A lead screw drives a nut to and fro between two bulkheads. One of these parts stands on each bulkhead and ends the nut's stroke; both are to be the same.

- Datum: the bulkhead's inner face and the screw's axis.
- The nut's face must stop at 74 mm, against a polyurethane ring of 42 x 30 mm, 10 thick, which this part carries.
- The screw is 20 mm in diameter and passes through.
- At the rear bulkhead the part also holds the screw's tail bearing, 32 mm outside and 10 wide, with 1 mm of axial float each way.
- The bulkhead is 12 mm thick and has three holes for M4 x 20 screws on a 41 mm circle.
- Room: flat walls stand 26 and 27 mm from the axis on either side.
- Thrust: 1,160 N when the motor stalls. Damp.
- 40 a year.

Everything here is round and on one axis, so it is turned from 6061-T6 bar. That is light, and anodising protects it; fits are masked.

The ring takes 10 of the 74 mm, so its seat is at 64. A spigot of 30 mm carries the ring but is only 6 long. The ring thus stands 4 mm proud and is squeezed before metal meets metal.

The bearing's seat is 32 mm across and 12 deep, which gives the 10 mm bearing its float. Beyond it the bore is 24 mm, 2 mm clear of the screw. The front piece keeps the same seat, unused, so there is only one part to make.

The flange is 50 mm across and misses the nearer wall by 1 mm. It is 14 thick, for M4 threads 9 deep; the screws enter 8.

At stall the 42 x 24 mm body carries 1,160 N on 933 mm², or 1.2 MPa.

The model, in CadQuery:

```python
"""Buffer tube. One at each end of the stroke, where its ring stops the nut and stalls the motor. The screw's rear bearing floats in the rear one"""

import cadquery as cq

STROKE = 500
STATION_REAR, STATION_PITCH = -435, 148
STATIONS = [STATION_REAR + k * STATION_PITCH for k in range(6)]
BULKHEAD_T = 12
SCREW_D = 20
NUT_L = 80
FEED_BEARING = (12, 32, 10)
FEED_FLOAT = 1
FEED_PCD, BUFFER_FLANGE, BUFFER_RING = 41, (50, 14), (30, 42, 10)
PITCH = {4: 0.7, 5: 0.8, 6: 1, 8: 1.25, 10: 1.5, 12: 1.75, 16: 2, 20: 2.5}


def chamfered(profile):
    """Corners (radius, z) of a turned profile, given as (diameter, z) or (diameter, z, chamfer)."""
    points, out = [cq.Vector(p[0] / 2, p[1]) for p in profile], []
    for k, (point, given) in enumerate(zip(points, profile)):
        ends = [point + (points[(k + way) % len(points)] - point).normalized() * given[2] for way in (-1, 1)] if len(given) > 2 else [point]
        out += [(end.x, end.y) for end in ends]
    return out


def turned(profile):
    return cq.Workplane("XZ").polyline(chamfered(profile)).close().revolve(360, (0, 0, 0), (0, 1, 0))


def tapped(size, depth):
    """A blind thread is drilled three pitches deeper, and ends in the drill's point."""
    core = round((size - PITCH[size]) * 20) / 20
    drilled = depth + 3 * PITCH[size]
    return turned([(0, 0), (size, 0), (size, depth), (core, depth), (core, drilled), (0, drilled + 0.3 * core)])


BULKHEADS = STATIONS[0], STATIONS[-1]
FEED_FROM, FEED_TO, SCREW_WAY = BULKHEADS[0] + BULKHEAD_T / 2, BULKHEADS[1] - BULKHEAD_T / 2, SCREW_D + 4
BUFFER_SEAT = (FEED_TO - FEED_FROM - STROKE - NUT_L) / 2 - BUFFER_RING[2]
FLOAT_SEAT = FEED_BEARING[2] + 2 * FEED_FLOAT
BUFFER_TUBE = [(FEED_BEARING[1], 0, 0.5), (BUFFER_FLANGE[0], 0, 0.5), (*BUFFER_FLANGE, 0.5), (BUFFER_RING[1], BUFFER_FLANGE[1]), (BUFFER_RING[1], BUFFER_SEAT, 0.5), (BUFFER_RING[0], BUFFER_SEAT),
               (BUFFER_RING[0], BUFFER_SEAT + 6, 0.8), (SCREW_WAY, BUFFER_SEAT + 6, 0.5), (SCREW_WAY, FLOAT_SEAT), (FEED_BEARING[1], FLOAT_SEAT)]

hole = tapped(4, 9).val()
BUFFER_TUBE_HOLES = cq.Workplane("XY").polarArray(FEED_PCD / 2, 30, 360, 3).eachpoint(lambda loc: hole.moved(loc))

result = turned(BUFFER_TUBE).cut(BUFFER_TUBE_HOLES)
```
